To balance a gimbal, its 7 kg camera must shift fore and aft by 20 mm each way. Design the plate between the camera and the gimbal's base.

- Base: 68 mm long, with a dovetail slot 40.1 mm wide at its floor, 7 mm deep, with 60° flanks. A jaw clamps one flank. The plate enters from the front, and once loosened it mustn't slide out forward again.
- Camera: flat underside with two 3/8-16 sockets, 38 mm apart on the centreline. The screws are 12 mm long under 16 × 4 mm heads, and should stand 5 mm into the camera. Allow 7 mm of adjustment each way.
- A rod bracket bolts to the plate's front end with two M3 screws, 18 mm apart and 7 mm below the camera's underside.
- The camera may point straight down. Its weight is 70 N.
- 20 sets a year, for outdoor use.

The shift sets the length. The plate is 130 mm long on a 68 mm base, so it can move more than 20 mm each way and still fill the slot. I mill it from 6061 aluminium.

Its lower part is a 40 mm dovetail, 7.5 mm high. That is 0.5 mm more than the slot's depth, so the plate's 50 mm wide top never rubs on the base. Chamfers of 4 × 2 mm at the rear end help it enter. They follow the sloping flanks over the full 7.5 mm of height. Cut upright, they would reach only 3.5 mm up, and above that the end would have no lead, and just 0.05 mm of play a side.

Two slots, 10 mm wide, let the camera screws move 7 mm each way. Below them, 17 mm wide recesses take the heads 7 mm deep, clear of the slot's floor. The 7 mm of plate left under the camera lets a 12 mm screw stand out by 5 mm.

An M4 thread under the rear end takes a stop screw, fitted once the plate is in. It meets the base before the plate can slide out. The front end has two M3 threads, 8 mm deep, and two pockets save weight.

CAD program (CadQuery, mm):

```python
"""Camera plate. x runs rearward from the middle of the base, y across, and z up from the gimbal's tilt axis: the slot's floor is at z = -75, the camera's underside at z = -61."""

from math import copysign, radians, tan
import cadquery as cq

PITCH = {2: 0.4, 2.5: 0.45, 3: 0.5, 4: 0.7, 5: 0.8, 6: 1.0}
DOVETAIL_ANGLE = 60
BASE_TOP = -68
BASE_SLOT_Z = -75
PLATE_DOVETAIL = 40
CAMERA_PLATE, CAMERA_SEAT, CAMERA_SCREWS, CAMERA_SLOT = (-62, 68, 50), -61, (-12, 26), 14
PLATE_POCKETS, PLATE_STOP_X, PLATE_LEAD = [(-50, -31, -12, 12), (44, 57, -12, 12)], 62, (4, 2)
ROD_HOLDER_SCREWS, ROD_HOLDER_THREAD = [(-9, -68), (9, -68)], 8


def tapped(body, size, depth, at, on):
    """Blind threads that go down from a plane, with the tap drill two pitches deeper."""
    return (
        body.copyWorkplane(cq.Workplane(on))
        .pushPoints(at)
        .hole(size, depth)
        .pushPoints(at)
        .hole(round(size - PITCH[size], 2), depth + 2 * PITCH[size])
    )


def dovetail(wide, height):
    """The narrow width of a dovetail."""
    return wide - 2 * height / tan(radians(DOVETAIL_ANGLE))


CAMERA_SCREW_SEAT, PLATE_SHOULDER = CAMERA_SEAT - 7, BASE_TOP + 0.5
PLATE_WAIST = dovetail(PLATE_DOVETAIL, PLATE_SHOULDER - BASE_SLOT_Z)

x0, x1, width = CAMERA_PLATE
half = [(PLATE_DOVETAIL / 2, BASE_SLOT_Z), (PLATE_WAIST / 2, PLATE_SHOULDER), (width / 2, PLATE_SHOULDER), (width / 2, CAMERA_SEAT)]
plate = (
    cq.Workplane("YZ")
    .workplane(offset=x0)
    .polyline(half + [(-y, z) for y, z in half[::-1]])
    .close()
    .extrude(x1 - x0)
)

for y in (-PLATE_DOVETAIL / 2, PLATE_DOVETAIL / 2):  # the end that enters the base; its chamfers lean in with the flanks
    flank = cq.Vector(0, copysign(PLATE_WAIST / 2, y) - y, PLATE_SHOULDER - BASE_SLOT_Z)
    corner = cq.Wire.makePolygon(
        [
            cq.Vector(x1 - PLATE_LEAD[0], y, BASE_SLOT_Z),
            cq.Vector(x1, y, BASE_SLOT_Z),
            cq.Vector(x1, y - copysign(PLATE_LEAD[1], y), BASE_SLOT_Z),
        ],
        close=True,
    )
    plate = plate.cut(cq.Workplane(obj=cq.Solid.extrudeLinear(corner, [], flank)))

for px0, px1, py0, py1 in PLATE_POCKETS:
    pocket = (
        cq.Workplane("XY", origin=((px0 + px1) / 2, (py0 + py1) / 2, BASE_SLOT_Z))
        .box(px1 - px0, py1 - py0, CAMERA_SEAT - 4 - BASE_SLOT_Z, centered=(True, True, False))
        .edges("|Z")
        .fillet(6.2)
    )
    plate = plate.cut(pocket)

# a stop, so that the loosened plate can't slide out
plate = tapped(plate, 4, 9.5, [(PLATE_STOP_X, 0)], cq.Plane((0, 0, BASE_SLOT_Z), (1, 0, 0), (0, 0, -1)))

slots = [(x, 0) for x in CAMERA_SCREWS]
plate = (
    plate.copyWorkplane(cq.Workplane("XY", origin=(0, 0, BASE_SLOT_Z)))
    .pushPoints(slots)
    .slot2D(CAMERA_SLOT + 10, 10)  # for 3/8-16 camera screws
    .cutBlind(CAMERA_SEAT - BASE_SLOT_Z)
    .pushPoints(slots)
    .slot2D(CAMERA_SLOT + 17, 17)
    .cutBlind(CAMERA_SCREW_SEAT - BASE_SLOT_Z)
)

plate = tapped(plate, 3, ROD_HOLDER_THREAD, [(y, -z) for y, z in ROD_HOLDER_SCREWS], cq.Plane((x0, 0, 0), (0, 1, 0), (-1, 0, 0)))

result = plate
```
